Guide for a sliding post that sets a gripper's height by hand. Heights are from the upper face of the plate it stands on.

- Post: 17.92 mm across, ground, slides 90 mm. In its lowest place its top is at 51 mm and must still show above the guide.
- Plate: 5 mm thick, with a 22 mm hole. Nothing may stand out below.
- Foot: lies on the plate, 6 mm thick, with a 20 mm H7 bore. The guide stays in it for good and centres it in the plate.
- An M4 screw comes in sideways through the foot at 3 mm and must reach the post.
- Side load: up to 41 N on the post, 150 mm below the plate.
- Yarn dust, no lubrication. 2,000 a year.

The 20 mm foot bore and the 18 mm post leave a wall of only 1 mm, so I turn the sleeve from hollow bar in 303 stainless. It stays clean without paint.

Length gives the guidance. The sleeve runs from 4.5 mm below the plate's face to 44 mm above it, which leaves 7 mm of post to see and grip at the lowest setting. The side load makes 41 × 0.146 = 6.0 Nm at the lower end, which the 48.5 mm of guide takes with about 120 N at the top and 160 N at the bottom.

The lower 4.5 mm is thickened to 21.92 mm. It centres the foot in the plate's hole, and its shoulder sets the height at which the sleeve is bonded into the foot. A 4.5 mm cross hole lets the screw through to the post without touching the sleeve. The bore has 0.08 mm of play, which the screw takes up when tightened.

CAD program (CadQuery, mm):

```python
"""Post sleeve."""

import cadquery as cq

LEAD = 0.5
FIT, SLIP = 0.02, 0.04  # a side: in the foot's bore, for the bond, and in the plate's hole
CLEAR = {2: 2.4, 2.5: 2.9, 3: 3.4, 4: 4.5, 6: 6.6, 8: 9}
POST_D = 18
SLEEVE_D = 20
SLEEVE_H = 44
FOOT_T = 6
SLEEVE_PILOT = 22
PLATE_T = 5


def post_sleeve_profile():
    r, pilot, bore, end = SLEEVE_D / 2 - FIT, SLEEVE_PILOT / 2 - SLIP, POST_D / 2, LEAD - PLATE_T
    outside = [(pilot - LEAD, end), (pilot, end + LEAD), (pilot, 0), (r, 0), (r, SLEEVE_H - LEAD), (r - LEAD, SLEEVE_H)]
    return outside, [(bore + LEAD, end), (bore, end + LEAD), (bore, SLEEVE_H)]


def make_post_sleeve():
    """It is bonded in the foot, centres that in the plate, and guides the post."""
    outside, inside = post_sleeve_profile()
    sleeve = cq.Workplane("XZ").polyline(outside + inside[::-1]).close().revolve(360, (0, 0, 0), (0, 1, 0))
    depth = 2
    set_screw = (
        cq.Workplane("YZ", origin=(SLEEVE_D / 2 - depth, 0, FOOT_T / 2))
        .circle(CLEAR[4] / 2)
        .extrude(depth)
    )
    return sleeve.cut(set_screw)


result = make_post_sleeve()
```
